We need the bottom closure for a micro servo, 30,000 a year. It keeps water off the electronics and backs up the motor. It carries no output load, only the pull of four case screws.

Datum is the centre of the servo's underside, z up, in mm. Nothing may stand below z = 0.
- The aluminium case sits on it at z = 6.5, outline 29 × 13.4, with a rebate 28 × 12.4 for location. A gasket in the rebate needs 0.4 of cover pressed into it.
- The motor, 10 across, reaches down to z = 1.8 at (−8.3, −0.45). Its solder tags reach z = 1.1. A self-adhesive foam pad, 4.5 across and 1.5 thick, goes between the cover and the motor's end cap, which is recessed to z = 1.95.
- Screws 1.4 across pass up at (±12.8, ±5). Their heads are 2.5 across and 0.95 high, each with a rubber ring of 0.4 cord.
- A silicone grommet, 5 wide, rests on the seam at the middle of the +x end.

A plain tub moulded in PA6-GF30 does this, parted at the seam, with 0.5° of draft and 1 mm walls. The floor is 0.9 thick, which clears the motor's solder tags by 0.2. The foam pad sticks to it and backs up the motor, squeezed from 1.5 to 1.05, or by 30%.

The screw heads must not stand proud, so each bottom corner is relieved by 1.0 for a 0.95 head. Inside, the room steps inward below z = 1.7 and keeps 0.7 of plastic over the reliefs. Each screw hole starts with a seat 2.05 across and 0.5 deep, which squeezes the ring by 19% round the shank.

A round room, 10.3 across at its foot, takes the motor's tail.

A spigot 0.4 high locates in the rebate and presses the gasket. It has 0.05 of play at the sides and at the +x end, and 0.15 at the other end, where the nylon may shrink and swell. It is interrupted at the grommet, which sits on the flat seam.

CAD program (FreeCAD, mm):

```python
"""Lower cover."""

import math

import FreeCAD as App
import Part
from FreeCAD import Vector

LENGTH, WIDTH, CORNER = 29, 13.4, 0.8
LOWER_SEAM = 6.5
DRAFT = 0.5
WALL, INSIDE_FILLET = 1, 0.3  # covers
ROOM_DIAGONAL = 16  # x + y along the corner blocks that take the screws
SCREW_X, SCREW_Y = 12.8, 5
SCREWS = [(sx * SCREW_X, sy * SCREW_Y) for sx, sy in ((1, 1), (-1, 1), (-1, -1), (1, -1))]
MOTOR_AXIS = (-8.3, -0.45)  # off the centre plane
EDGE_BLEND = 0.2
RIM = 0.5
REBATE_CORNER = 1
SPIGOT, SPIGOT_PLAY, SPIGOT_END_PLAY = 0.4, 0.05, 0.15  # it locates at the output end; the nylon shrinks and swells toward the motor end
LEDGE = 1.1  # the spigot is cut away for the grommet to three times this from the +x end
SEAT_LEAD = 0.12
NOTCH_W = 5
RELIEF_R, RELIEF_H, BASE_FILLET = 1.7, 1, 0.3
FLOOR, STEP_H, STEP_DIAGONAL = 0.9, 1.7, 14.2
COVER_HOLE, RING_SEAT_D, RING_SEAT_H = 1.5, 2.05, 0.5
MOTOR_ROOM = 10.3


def rounded_wire(corners, radius, z):
    """A closed convex outline at height z, with its corners rounded."""
    points = [Vector(x, y, z) for x, y in corners]
    arcs = []
    for i, p in enumerate(points):
        u = (points[i - 1] - p).normalize()
        v = (points[(i + 1) % len(points)] - p).normalize()
        half = u.getAngle(v) / 2
        setback = radius / math.tan(half)
        middle = p + (u + v).normalize() * (radius / math.sin(half) - radius)
        arcs.append((p + u * setback, middle, p + v * setback))
    edges = []
    for i, (start, middle, end) in enumerate(arcs):
        edges.append(Part.Arc(start, middle, end).toShape())
        edges.append(Part.LineSegment(end, arcs[(i + 1) % len(arcs)][0]).toShape())
    return Part.Wire(edges)


def rounded_rectangle(length, width, radius, z=0, x=0, y=0):
    a, b = length / 2, width / 2
    return rounded_wire([(x - a, y - b), (x + a, y - b), (x + a, y + b), (x - a, y + b)], radius, z)


def room_corners(inset, diagonal):
    """The inside of the case, clear of the four screws."""
    x, y = LENGTH / 2 - inset, WIDTH / 2 - inset
    half = [(diagonal - y, -y), (x, x - diagonal), (x, diagonal - x), (diagonal - y, y)]
    return half + [(-a, -b) for a, b in half]


def room(inset, z, corner, diagonal=ROOM_DIAGONAL):
    return rounded_wire(room_corners(inset, diagonal), corner, z)


def case_outline(z=0, inset=0):
    return rounded_rectangle(LENGTH - 2 * inset, WIDTH - 2 * inset, CORNER - inset, z)


def spigot(z):
    return rounded_rectangle(LENGTH - 2 * RIM - SPIGOT_PLAY - SPIGOT_END_PLAY, WIDTH - 2 * (RIM + SPIGOT_PLAY),
                             REBATE_CORNER - SPIGOT_PLAY, z, x=(SPIGOT_END_PLAY - SPIGOT_PLAY) / 2)


slope = math.tan(math.radians(DRAFT))

# Tub, with rounded corner reliefs for the screw heads
cover = Part.makeLoft([case_outline(0, LOWER_SEAM * slope), case_outline(LOWER_SEAM)], True, True)
reliefs = []
for sx, sy in ((1, 1), (-1, 1), (-1, -1), (1, -1)):
    outline = rounded_rectangle(4 * RELIEF_R, 4 * RELIEF_R, RELIEF_R,
                                x=sx * (SCREW_X + RELIEF_R), y=sy * (SCREW_Y + RELIEF_R))
    reliefs.append(Part.Face(outline).extrude(Vector(0, 0, RELIEF_H)))
cover = cover.cut(reliefs).removeSplitter()
relief_edges = [e for e in cover.Edges
                if abs(e.CenterOfMass.z - RELIEF_H) < 0.01 and e.BoundBox.ZMin > RELIEF_H / 2
                and min(LENGTH / 2 - abs(e.CenterOfMass.x), WIDTH / 2 - abs(e.CenterOfMass.y)) < CORNER / 2]
cover = cover.makeFillet(EDGE_BLEND, relief_edges)
base = min(cover.Faces, key=lambda f: f.CenterOfMass.z)
cover = cover.makeFillet(BASE_FILLET, base.Edges)

# Spigot, open at the grommet, and the room, which steps in over the reliefs
top = LOWER_SEAM + SPIGOT
cover = cover.fuse(Part.Face(spigot(LOWER_SEAM)).extrude(Vector(0, 0, SPIGOT))).removeSplitter()
notch_w = NOTCH_W + 2 * SEAT_LEAD
cover = cover.cut(Part.makeBox(6 * LEDGE, notch_w, SPIGOT,
                               Vector(LENGTH / 2 - 3 * LEDGE, -notch_w / 2, LOWER_SEAM))).removeSplitter()
draw_in = (top - STEP_H) * slope
upper_room = Part.makeLoft([room(WALL + draw_in, STEP_H, 1 - draw_in, ROOM_DIAGONAL - draw_in * math.sqrt(2)),
                            room(WALL, top, 1)], True, True)
cover = cover.cut(upper_room).removeSplitter()
lower_room = Part.Face(room(WALL + 0.1, STEP_H, 1, STEP_DIAGONAL)).extrude(Vector(0, 0, FLOOR - STEP_H))
cover = cover.cut(lower_room).removeSplitter()
floor_edges = [e for e in cover.Edges if abs(e.CenterOfMass.z - FLOOR) < 0.001 and e.BoundBox.ZLength < 0.01]
cover = cover.makeFillet(INSIDE_FILLET, floor_edges)
motor_room = Part.makeCone(MOTOR_ROOM / 2, MOTOR_ROOM / 2 + draw_in, top - STEP_H, Vector(*MOTOR_AXIS, STEP_H))
cover = cover.cut(motor_room).removeSplitter()

for x, y in SCREWS:
    cover = cover.cut(Part.makeCylinder(COVER_HOLE / 2, top + 1, Vector(x, y, 0)))
    cover = cover.cut(Part.makeCylinder(RING_SEAT_D / 2, RING_SEAT_H, Vector(x, y, RELIEF_H)))  # seat of the screw's seal

result = cover.removeSplitter()
Part.show(result)
```
